Two arms of a drone leave its body at 45° to left and right. When the rotors lift, the lower faces of their root fittings try to move apart. This part holds them together.

- The fittings' lower faces are flat and level with each other.
- Each has four M3 threads, but the body's side covers one of them. From the body's centre line (x) and middle (y) the other three are at (±70, 46.7), (±46.7, 70) and (±70, 93.3) mm.
- Pull at full thrust: 750 N on each side, outward along x.
- It is inside the body, where some damp gets in.
- 400 a year.

The load is a straight pull between two groups of three screws, so a flat plate is enough: 2 mm 6061-T6, laser-cut and anodised, with nothing to bend.

The middle is a bar 16 mm wide, in line with the inner screws at y=70. Toward each side it spreads to take in the outer two screws, so that all three share the pull and the fitting cannot twist on one of them. The inner corners have 8 mm radii.

The tightest section is at an inner screw. With its 3.4 mm hole, at least 12.6 x 2 mm is left, and 750 N / 25 mm² = 30 MPa, far below what this alloy bears. The edge follows the outer screws at 4.5 mm from their centres, which leaves 2.8 mm of metal round each hole.

The part in OpenSCAD (millimetres):

```openscad
// Cross tie. Under each pair of root fittings; with the body's deck, which is screwed to their upper faces, it carries the arms' bending from side to side.

$fn = 96;

CLEARANCE = 3.4;            // M3, ISO 273 medium
ROOT_EARS = [[82.5, -16.5], [82.5, 16.5], [115.5, 16.5], [109, -16.5]];
TIE_W = 16;
TIE_EDGE = 4.5;
TIE_FILLET = 8;
SHEET_T = 2;
SIDES = [1, -1];
eps = 0.01;

function turned(point, angle) = [
    point.x * cos(angle) - point.y * sin(angle),
    point.x * sin(angle) + point.y * cos(angle)
];

ROOT_SCREWS = [for (ear = ROOT_EARS) turned(ear, 45)];
TIE_SCREWS = [for (i = SIDES, k = [0:2]) [i * ROOT_SCREWS[k].x, ROOT_SCREWS[k].y]];

x = TIE_SCREWS[0].x;
near = TIE_SCREWS[0].y;
inner = TIE_SCREWS[1].x;
middle = TIE_SCREWS[1].y;
far = TIE_SCREWS[2].y;
waist = TIE_W / 2 - TIE_EDGE;
half = [[inner, middle + waist], [x, far], [x, near], [inner, middle - waist]];

module plan() {
    // Outer corners end at TIE_EDGE, inner ones at TIE_FILLET
    offset(r = -TIE_FILLET)
        offset(r = TIE_EDGE + TIE_FILLET)
            polygon(concat(half, [for (k = [3:-1:0]) [-half[k].x, half[k].y]]));
}

difference() {
    linear_extrude(SHEET_T)
        plan();
    for (p = TIE_SCREWS)
        translate([p.x, p.y, -eps])
            cylinder(d = CLEARANCE, h = SHEET_T + 2 * eps);
}
```
